Coil springs press a robot's drive wheels to the floor. Each stands round a fixed M8 stud, and this part seats its upper end and keeps it centred.

- Spring: 20 mm outside, wire 2.2 mm, 28 mm long at rest. It works between 25 and 33 mm.
- The spring's foot rests on a lever that tilts, and shifts up to 2.5 mm sideways.
- Above the part: an M8 washer, 16 mm across, and a nut that sets the preload.
- Greatest load 114 N, moving with every floor joint.
- The spring must not scrape on the stud's thread.
- The part must never touch the lever.
- Dry, dusty floor level; no lubrication.
- 400 a year.

A spring that rubs on a thread wears and creaks, so I want a slippery sleeve between them. Acetal runs dry, and the part is a plain body of revolution, turned from rod and parted off in one clamping.

The flange is 22 mm across and 3 mm thick, 1 mm proud of the spring all round. Under the washer, 114 N press on about 144 mm², or 0.8 MPa. The spigot is 15 mm across in a spring of 15.6 mm inside, and stays straight for 6 mm to centre the first coils. From there it tapers to 11 mm, because the spring's foot moves sideways.

It reaches 22 mm into the spring. At the shortest working length of 25 mm that leaves 3 mm over the lever. The bore is 8.5 mm, so it slides down the stud as the nut is tightened.

CAD program (FreeCAD, mm):

```python
"""Spring guide. Seats a spring's upper end under its nut, and keeps it centred on the stud."""

import FreeCAD as App
import Part
from FreeCAD import Vector

SPRING_WIRE = 2.2
SPRING_D = 20
GUIDE_FLANGE = 3
GUIDE_L = 22
GUIDE_BORE = 8.5


def spun(*outline):
    """A solid of revolution about z, from (radius, height) corners."""
    points = [Vector(r, 0, z) for r, z in outline]
    face = Part.Face(Part.makePolygon(points + points[:1]))
    return face.revolve(Vector(0, 0, 0), Vector(0, 0, 1), 360)


def guide_outline():
    """Radius and length, from the washer down: flange, spigot and taper."""
    flange, spigot = SPRING_D / 2 + 1, SPRING_D / 2 - SPRING_WIRE - 0.3
    return [(flange, 0), (flange, GUIDE_FLANGE), (spigot, GUIDE_FLANGE), (spigot, GUIDE_FLANGE + 6), (spigot - 2, GUIDE_FLANGE + GUIDE_L)]


guide = spun((GUIDE_BORE / 2, 0), *guide_outline(), (GUIDE_BORE / 2, GUIDE_FLANGE + GUIDE_L))

result = guide
Part.show(result)
```
